- Connects a leg to the aluminium base of a saw's sliding table, which rests on it.
- Datum: the leg's axis; x along the base, towards the cabinet.
- The leg below is a steel tube, 40 mm along x and 80 mm across, cut to length to suit. The base's underside lies 690 mm above the floor.
- The base has a T-slot along x, over the axis, which takes M8 nuts anywhere along it. Screws can only come from below.
- At one of the two legs the base ends at x = -30 mm.
- Load: 3 kN down through the leg. Knocks of 300 N at the floor, from any side, try to bend the leg off the base.
- The tube's open end is to be covered.
- Wood dust, indoors. 1200 a year.

The tube stands right under the slot, so the screws must go beside it. On the outer side the base ends too soon, and both screws therefore lie towards the cabinet, at 36 and 68 mm from the axis. The first leaves room for a bolt head next to the tube.

The plate then works as a short lever. A knock of 300 N at the floor, 685 mm below, gives 206 N m. Through the first 9 mm hole the plate keeps 73 mm of its 82 mm width, and at 10 mm thick it sees about 170 MPa. An 8 mm plate would reach about 265 MPa, above the 235 MPa yield of this steel.

Beyond 44 mm the bending falls off, so the plate tapers to 44 mm at its end. On the tube's other three sides it stands out by 1 mm, which covers the open end.

A flat shape in 10 mm mild steel is laser-cut, drilled, welded to the tube and powder coated with it.

The model, in CadQuery:

```python
"""Leg top."""

import cadquery as cq

LEG_SCREWS, LEG_TOP_T = (36, 68), 10

result = (
    cq.Workplane("XY")
    .polyline([(-21, 41), (44, 41), (84, 22), (84, -22), (44, -41), (-21, -41)])
    .close()
    .extrude(-LEG_TOP_T)
    .edges("|Z")
    .fillet(3)
    .faces(">Z")
    .workplane(origin=(0, 0, 0))
    .pushPoints([(x, 0) for x in LEG_SCREWS])
    .hole(9)
)
```
